This gear turns the wheel axle of a robot vacuum. Its neighbours, with heights measured from the motor's face:
- The driving gear has 14 teeth, module 0.8, 20 degrees, profile shift +0.3, at 20.8 mm centre distance. Its teeth reach from 13 to 19.5 mm.
- The steel axle is 5.96 mm thick and knurled from 12 to 18.5 mm. It has no shoulder against its bushes, so this gear must also keep it in place endwise.
- The bushes' flanges, 11 mm across, face each other at 4 and 19 mm.
- Stay within 16.5 mm of the axis, and within 9.5 mm between heights 10 and 13.

The wheel gets up to 0.42 N m on a sill. Greased for life. We need 120,000 a year.

Two jobs fall on one moulding: passing on 0.42 N m, and holding the axle endwise. Acetal suits both, since it makes good gear teeth and slides well on the bronze flanges.

The centre distance gives 2 x 20.8/0.8 − 14 = 38 teeth, and a shift of −0.3 answers the driving gear's +0.3. The tooth load is 0.42/0.0152 = 28 N on a 6 mm face, about 17 MPa at the smaller gear's root.

A 10 mm hub runs from 4.15 to 18.85 mm and leaves 0.15 mm to each flange, so no rings or washers are needed. From 12 mm upward the bore is 5.9 mm and grips the knurl. Below that it opens to 6.1 mm, which guides the axle in before the press begins.

Both faces are hollowed by 1.8 mm, down to a 2.4 mm web. Rim and web are then about equally thick, and the gear stays round as it cools.

CAD program (CadQuery, mm):

```python
"""Axle gear."""

from math import acos, cos, pi, radians, sin, tan
import cadquery as cq

DRAFT = 0.6
COARSE = 0.8
SHIFT = 0.3
BACKLASH = 0.12
FINAL = 38
LEVEL = 3
LEVEL_STEP = 3.5
FACE = 3
CASE_DEPTH = 20
AXLE_D = 6
AXLE_KNURL = (12, 18.5)


def disc(d, z0, z1, draft=DRAFT):
    """A disc from z0 to z1. Its wall leans in toward z1 by the draft, or out if that is negative."""
    height = abs(z1 - z0)
    end = d / 2 - height * tan(radians(draft))
    return cq.Workplane(obj=cq.Solid.makeCone(d / 2, end, height, cq.Vector(0, 0, z0), cq.Vector(0, 0, z1 - z0)))


def teeth(plane, module, count, shift):
    """Involute outline, 20 degrees, with a tooth on +x."""
    angle, pitch = radians(20), module * count / 2
    base, tip, root = pitch * cos(angle), pitch + module * (1 + shift), pitch - module * (1.25 - shift)
    involute = lambda a: tan(a) - a
    half = lambda r: (pi / 2 + 2 * shift * tan(angle) - BACKLASH / 2 / module) / count + involute(angle) - involute(acos(min(1, base / r)))
    start, step = max(base, root), 2 * pi / count
    at = lambda r, a: (r * cos(a), r * sin(a))
    flank = [start, (2 * start + tip) / 3, tip]
    outline = plane.moveTo(*at(root, -half(start)))
    for k in range(count):
        a = k * step
        rise, fall = [at(r, a - half(r)) for r in flank], [at(r, a + half(r)) for r in flank[::-1]]
        heel, following = at(root, a + half(start)), at(root, a + step - half(start))
        outline = (
            outline.lineTo(*rise[0])
            .threePointArc(rise[1], rise[2])
            .lineTo(*fall[0])
            .threePointArc(fall[1], fall[2])
            .lineTo(*heel)
        )
        if k < count - 1:
            outline = outline.lineTo(*following)
    return outline.close()


STEP_W = 4
FINAL_W = 6
GEAR_Z = [LEVEL + k * LEVEL_STEP for k in range(4)]
GEAR_TOP = [GEAR_Z[0] + FACE + STEP_W, GEAR_Z[1] + FACE + STEP_W, GEAR_Z[3] + FINAL_W]
END_PLAY = 0.15

z0, z1 = GEAR_Z[3], GEAR_TOP[2]
result = (
    teeth(cq.Workplane("XY", origin=(0, 0, z0)), COARSE, FINAL, -SHIFT)
    .extrude(z1 - z0)
    .cut(disc(23.5, z0, z0 + 1.8, 3))
    .cut(disc(23.5, z1, z1 - 1.8, 3))
    .union(disc(10, z0 + 2, 4 + END_PLAY))
    .union(disc(10, z1 - 2, CASE_DEPTH - 1 - END_PLAY))
    .cut(cq.Workplane("XY").circle((AXLE_D - 0.1) / 2).extrude(z1))
    .cut(disc(AXLE_D + 0.1, AXLE_KNURL[0], 0, -DRAFT))
)
```
